Background: the outer end of a mower rotor's bearing housing is open, and needs a closure that a fitter can remove without undoing screws.

Measured inward from the housing's end face:
- the bore is 62.01 mm, with a groove 62.9 mm in diameter from 6.3 to 8.3 mm deep;
- the bearing can come out to 10 mm from the end face;
- the shaft's end, 30 mm across and with a circlip 39 mm wide behind it, can come out to 5 mm.

The housing is 72 mm outside. The closure must keep out water, dust and grass, stay in under vibration, and come out with a screwdriver blade and go back in many times. It carries no load. It sees sun, grease and cold mornings. Volume: 150 a year.

At 150 a year a mould would never pay, so I turn the cap from black acetal rod and slit it on the mill. Acetal is springy and takes grease and water well, but sun makes it brittle unless it is coloured with carbon black.

The plug is hollow, because the shaft comes within 5 mm of the end face. Its skirt is 9.5 mm long, 0.5 mm short of the bearing, with a wall of 1.2 mm. The bead is 62.6 mm across and must squeeze through a 62.01 mm bore, 0.3 mm a side. A closed ring would resist that, so twelve slits, 3 mm wide, divide the skirt into fingers. Each is 13 mm wide and curved with the skirt, so its inner corners lie 1.04 mm from the axis about which it bends, more than half the wall. It bends by about 3 × 1.04 × 0.3 / 6.25² = 2.4% strain, which acetal stands repeatedly.

The bead's back slopes at 45°. It bears on the groove's edge and draws the rim home, and the same slope lets the cap out again. The rim is 70 mm across, with a 1.5 mm chamfer underneath for the blade.

CAD program (CadQuery, mm):

```python
"""Bearing cap. Twelve thin fingers carry the bead, whose back slopes at 45 degrees; a blade under the rim's chamfer prises it off. z = 0 is the housing's end face, and the plug points toward -z."""

import cadquery as cq

CAP_D = 58
CAP_H = 7
CAP_RIM_D = 70
CAP_RIM_H = 3
CAP_PLUG, CAP_PLUG_D, CAP_WALL, CAP_SLITS, CAP_SLIT = 9.5, 61.9, 1.2, 12, (3, 9)  # its slit skirt
BEAD_D = 62.6
BEAD_AT = (-7, -6.5)
CHAMFER = 1.5

outline = [
    (0, 0),
    (CAP_PLUG_D / 2 - CAP_WALL, 0),
    (CAP_PLUG_D / 2 - CAP_WALL, -CAP_PLUG),
    ((CAP_PLUG_D - 1) / 2, -CAP_PLUG),
    (BEAD_D / 2, BEAD_AT[0]),
    (BEAD_D / 2, BEAD_AT[1]),
    (CAP_PLUG_D / 2, BEAD_AT[1] + (BEAD_D - CAP_PLUG_D) / 2),
    (CAP_PLUG_D / 2, 0),
    (CAP_RIM_D / 2 - CHAMFER, 0),
    (CAP_RIM_D / 2, CHAMFER),
    (CAP_RIM_D / 2, CAP_RIM_H),
    (CAP_D / 2, CAP_RIM_H),
    (CAP_D / 2, CAP_H - CHAMFER),
    (CAP_D / 2 - CHAMFER, CAP_H),
    (0, CAP_H),
]
cap = cq.Workplane("XZ").polyline(outline).close().revolve(360, (0, 0, 0), (0, 1, 0))

slits = (
    cq.Workplane("XY", origin=(0, 0, -CAP_PLUG))
    .polarArray(CAP_PLUG_D / 2, 180 / CAP_SLITS, 360, CAP_SLITS)
    .rect(4 * CAP_WALL, CAP_SLIT[0])
    .extrude(CAP_SLIT[1])
)

result = cap.cut(slits)
```
